This front closes an outdoor isolator's 165 x 82 mm base, 27.5 mm below its face, to IP65 at −25 to +40 °C: the base's 2.5 mm high rim, 1.65 to 3 mm inside the outline, must squeeze a 3.2 mm gasket to 2.4 mm, as must two equally high screw posts at x = ±71 mm from the centre, whose M10 screws have 13.4 mm heads. At y = −13.5 mm it carries a 12 mm spindle with a 1.5 mm O-ring, stops the lever's 8.2 mm wide blade 25° either side of the y axis against 150 N at 42 mm radius, and holds an 8 x 0.6 mm spring leaf on 76 mm centres, 12.4 mm behind the spindle and 8 to 16 mm below the face. A 5 or 6 mm padlock shackle must find a fixed wall behind the lever, whose bolt sweeps a 17.5 mm radius; 100,000 are made a year.

Seal, bearing, lever stops and lock all meet in this one piece, so it is moulded whole. PC V0 stays tough in the cold and resists flame.

- **Gasket.** The groove is 4.9 mm deep: 2.5 mm of rim plus 2.4 mm of squeezed gasket. The tubes under the screw wells end level with its floor, so they press the gasket on the posts equally.
- **Spindle.** The bore is 12.2 mm. Above it a 14.4 mm gland leaves 1.2 mm for the 1.5 mm cord, a 20% squeeze.
- **Lever stops.** The blade swings in a V-shaped recess 5 mm deep, whose flanks stop it. The inside follows the recess, so its floor is 2.5 mm like the roof.
- **Lock.** A wall 9.5 mm high has a 7 mm hole for the shackle. There it stands 3.4 mm outside the bolt's sweep, too little for a 5 mm shackle to let the bolt past. A side pin forms the hole.
- **Leaf.** Two posts with open-ended seats take it from below.

The part in CadQuery (millimetres):

```python
"""Cover."""

from math import cos, radians, sin, sqrt, tan
import cadquery as cq

DRAFT = 0.5
EDGE_R = 0.5
ROOT_R = 0.9
LENGTH = 165
WIDTH = 82
WALL = 2.5
CORNER = 3.5
TUB_WALL = 3
TUB_DRAFT = 2
RIM_R = 5
POST_X = 71
COVER_H, CROWN_H, CROWN_L, CROWN_W, CROWN_DRAFT = 27.5, 19.5, 161, 77, 3
GROOVE_H, GROOVE_INSETS, ROOM_INSET = 4.9, (1.5, 4), 5.5
GASKET_T = 3.2
EYE_D = 14.5
EYE_NECK = 7
PIVOT_Y, SWING = -13.5, 25
V_DEPTH, DISC_R, DISC_GAP = 5, 14.8, 0.4
GUARD_OFFSET, GUARD_NOSE_R, GUARD_T, GUARD_H, BEAD_H = 19, 15.8, 2.8, 9.5, 1
GUARD_END, GUARD_RAMP_END = 0.5, 7
LAND = [(4.8, -34.5), (10.3, -31.3), (13.8, -25.2), (12.9, -26), (9.3, -29), (4.8, -30.9)]
LAND_CORE = (7.8, -32)
MARK_X, MARK_Y, MARK_D, MARK_LINE, MARK_H = 10, 31.5, 7.4, 1.2, 0.3
LOCK_D, LOCK_Z = 7, 3.9
BLADE_W = 8.2
LEVER_Z = 0.3 - V_DEPTH
SPINDLE_D, BEARING_TOP, BEARING_FOOT = 12, -2.6, -10.2
GLAND_D = 14.4
GLAND_H = 2.1
FORK_HUB_D = 16
DETENT_R = 14.5
DETENT_NOSE = 1
LEAF_SPAN = 76
LEAF_END = 3
LEAF_W = 8
LEAF_T = 0.6
LEAF_Z = -16
HUMP_HALF_W, HUMP_ANGLE, LEAF_BOW = 7, 30, 5
SCREW_D = 10
SCREW_HEAD_D = 13.4
WELL_H = 6
HUMP_APEX = (DETENT_R * cos(radians(SWING + HUMP_ANGLE)) + DETENT_NOSE + LEAF_T / 2) / cos(radians(HUMP_ANGLE))
HUMP_FOOT = -HUMP_APEX - HUMP_HALF_W * tan(radians(HUMP_ANGLE))
LEAF_SEAT = HUMP_FOOT + (LEAF_SPAN / 2 - HUMP_HALF_W) * tan(radians(LEAF_BOW))


def mirrored(x, y):
    """A point and its mirror images about both axes."""
    return sorted({(i * x, j * y) for i in (1, -1) for j in (1, -1)})


MIDDLE, PIVOT = [(0, 0)], [(0, PIVOT_Y)]
POSTS = mirrored(POST_X, 0)


def on_flank(part, side):
    """Swings a part about the pivot to one flank of the V."""
    return part.rotate((0, 0, 0), (0, 0, 1), -side * SWING).translate((0, PIVOT_Y, 0))


def lean(height, draft=DRAFT):
    """How far a drafted face leans over its height."""
    return abs(height) * tan(radians(draft))


def block(length, width, z0, z1, at=MIDDLE, draft=DRAFT):
    """Drafted rectangular pads or pockets."""
    return cq.Workplane(origin=(0, 0, z0)).pushPoints(at).rect(length, width).extrude(z1 - z0, taper=draft)


def rounded_block(length, width, z0, z1, r, draft=DRAFT):
    """A drafted block in the middle, with round corners."""
    plan = cq.Sketch().rect(length, width).vertices().fillet(r)
    return cq.Workplane(origin=(0, 0, z0)).placeSketch(plan).extrude(z1 - z0, taper=draft)


def boss(d, z0, z1, at=MIDDLE, draft=DRAFT):
    """Drafted round bosses or holes."""
    return cq.Workplane(origin=(0, 0, z0)).pushPoints(at).circle(d / 2).extrude(z1 - z0, taper=draft)


def rim(outer, inner, z0, z1):
    """A drafted band round the box, between two distances from its outside."""
    band = rounded_block(LENGTH - 2 * outer, WIDTH - 2 * outer, z0, z1, RIM_R - outer)
    inner -= lean(z1 - z0)  # the core is widest at z1
    return band.cut(rounded_block(LENGTH - 2 * inner, WIDTH - 2 * inner, z1, z0, RIM_R - inner))


def vee(offset, back, z0, z1, nose=0, disc=0, root=2):
    """The V that the lever sweeps, its sides offset from the blade's middle; it ends in a nose or a disc.

    It is widest at z0 and has 1 degree of draft."""
    c, s = cos(radians(SWING)), sin(radians(SWING))
    sections = []
    for z, inset in ((z0, 0), (z1, lean(z1 - z0, 1))):
        end = back - inset
        half = ((end - PIVOT_Y) * s + offset - inset) / c
        plan = cq.Workplane(origin=(0, 0, z)).moveTo(half, end)
        if disc:
            # centre of the arc between the side and the disc, from the pivot
            along = sqrt((disc + root) ** 2 - (offset + root) ** 2)
            x = (offset + root) * c + along * s
            y = along * c - (offset + root) * s
            r = root + inset
            k = (disc - inset) / (disc + root)
            side_x, side_y = x - r * c, PIVOT_Y + y + r * s
            disc_x, disc_y = x * k, PIVOT_Y + y * k
            plan = (
                plan.lineTo(side_x, side_y)
                .tangentArcPoint((disc_x, disc_y), relative=False)
                .threePointArc((0, PIVOT_Y - disc + inset), (-disc_x, disc_y))
                .tangentArcPoint((-side_x, side_y), relative=False)
            )
        else:
            r = nose - inset
            y = PIVOT_Y - (offset - nose) / s
            plan = plan.lineTo(r * c, y - r * s).threePointArc((0, y - r), (-r * c, y - r * s))
        sections.append(plan.lineTo(-half, end).close().val())
    return cq.Workplane(obj=cq.Solid.makeLoft(sections, True))


stop = BLADE_W / 2 + lean(LEVER_Z, 1)
eye_z = GROOVE_H - COVER_H

room = (
    rounded_block(LENGTH - 2 * ROOM_INSET, WIDTH - 2 * ROOM_INSET, -COVER_H, -WALL, r=2, draft=TUB_DRAFT)
    .faces(">Z").edges().fillet(ROOT_R)
    .cut(vee(stop + WALL, WIDTH, 0, -V_DEPTH - WALL, disc=DISC_R + DISC_GAP + WALL))
)

# A wall round the hub that runs out as two beads
guard = vee(GUARD_OFFSET, CROWN_W / 2 - 1.6, 0, GUARD_H, nose=GUARD_NOSE_R)
guard = guard.cut(
    vee(GUARD_OFFSET - GUARD_T + lean(GUARD_H, 1), WIDTH, GUARD_H, 0, nose=GUARD_NOSE_R - GUARD_T)
)
# the land that the lever's nose covers at OFF
guard = guard.union(cq.Workplane().polyline(LAND).close().extrude(GUARD_H, taper=1))
ramp = cq.Wire.makePolygon(
    [
        (GUARD_END - 2, GUARD_H),
        (GUARD_END, GUARD_H),
        (GUARD_RAMP_END, BEAD_H),
        (WIDTH, BEAD_H),
        (WIDTH, GUARD_H + 5),
        (GUARD_END, GUARD_H + 5),
    ],
    close=True,
)
ramp = ramp.fillet2D(2.5, [v for v in ramp.Vertices() if 0 < v.X < WIDTH - 1 and v.Y < GUARD_H + 1])
for side in (-1, 1):
    cutter = (
        cq.Workplane("YZ", origin=(side * GUARD_OFFSET, 0, 0))
        .placeSketch(cq.Sketch().face(ramp))
        .extrude(GUARD_T + 1, both=True)
    )
    guard = guard.cut(on_flank(cutter, side))
crest = [e for face in guard.faces().vals() if face.normalAt().z > 0.5 for e in face.Edges()]
guard = guard.newObject([e for e in crest if sum(e.isSame(other) for other in crest) == 1]).fillet(EDGE_R)

cover = (
    rounded_block(LENGTH, WIDTH, -COVER_H, -CROWN_H, r=CORNER)
    .faces(">Z").edges().fillet(1.2)
    .union(rounded_block(CROWN_L, CROWN_W, -CROWN_H, 0, r=2, draft=CROWN_DRAFT))
    .cut(vee(stop, WIDTH, 0, -V_DEPTH, disc=DISC_R + DISC_GAP))  # its flanks stop the lever
    .faces(">Z").edges().fillet(EDGE_R)
    .union(guard)
    .cut(room)
)
shackle = (  # for a padlock's shackle
    cq.Workplane("XZ", origin=(0, -WIDTH / 2, 0)).center(0, LOCK_Z).circle(LOCK_D / 2).extrude(-10)
)
cover = cover.cut(shackle).cut(boss(2.4, -WALL, GUARD_H - 2, [LAND_CORE]))

# Gasket groove; its inner lip is short, and open at the gasket's eyes
cover = (
    cover.cut(rim(*GROOVE_INSETS, -COVER_H, eye_z))
    .cut(block(LENGTH - 2 * TUB_WALL, WIDTH - 2 * TUB_WALL, -COVER_H, eye_z - GASKET_T))
    .cut(block(4, EYE_NECK + 2, -COVER_H, eye_z, mirrored(LENGTH / 2 - ROOM_INSET, 0)))
)

# Screw wells
cover = (
    cover.union(boss(EYE_D + 2.4, -WALL, eye_z, POSTS, draft=1))
    .union(block(1.9, EYE_D + 8, -WALL, eye_z + 3, POSTS))
    .union(boss(SCREW_HEAD_D + 2.4, 0, 0.4, POSTS, draft=20))
    .cut(boss(SCREW_HEAD_D + 0.5, 0.4, -WELL_H, POSTS))
    .cut(boss(SCREW_D + 0.8, eye_z, -WELL_H, POSTS))
)

# Spindle bearing, with the O-ring's gland and its lead-in on top
cover = (
    cover.union(boss(GLAND_D + 3.6, -V_DEPTH, BEARING_TOP, PIVOT))
    .union(boss(FORK_HUB_D + 1, -V_DEPTH, BEARING_FOOT, PIVOT))
    .cut(boss(SPINDLE_D + 0.2, BEARING_FOOT, BEARING_TOP, PIVOT, draft=0))
    .cut(boss(GLAND_D, BEARING_TOP, BEARING_TOP - GLAND_H, PIVOT, draft=0))
    .cut(boss(GLAND_D + 0.5, BEARING_TOP, BEARING_TOP - 1, PIVOT, draft=30))
)

# Posts with a seat for each end of the leaf
seats = [(x, PIVOT_Y + LEAF_SEAT - LEAF_T / 2) for x, _ in mirrored(LEAF_SPAN / 2, 0)]
cover = cover.union(
    block(5, 3.6, -WALL, LEAF_Z, [(x + dx, y) for (x, y), dx in zip(seats, (-2.4, 2.4))])
).cut(
    block(2 * LEAF_END + 0.6, 3 + lean(LEAF_W), LEAF_Z, LEAF_Z + LEAF_W, [(x, y + 1.5) for x, y in seats])
)

# Position marks on the flanks: a ring for open, a bar for closed
ring = (
    cq.Workplane().center(-MARK_X, MARK_Y)
    .circle(MARK_D / 2).circle(MARK_D / 2 - MARK_LINE).extrude(MARK_H)
)
bar = cq.Workplane().center(MARK_X, MARK_Y).rect(MARK_D, MARK_LINE).extrude(MARK_H)
cover = cover.union(on_flank(ring, -1)).union(on_flank(bar, 1))

result = cover
```
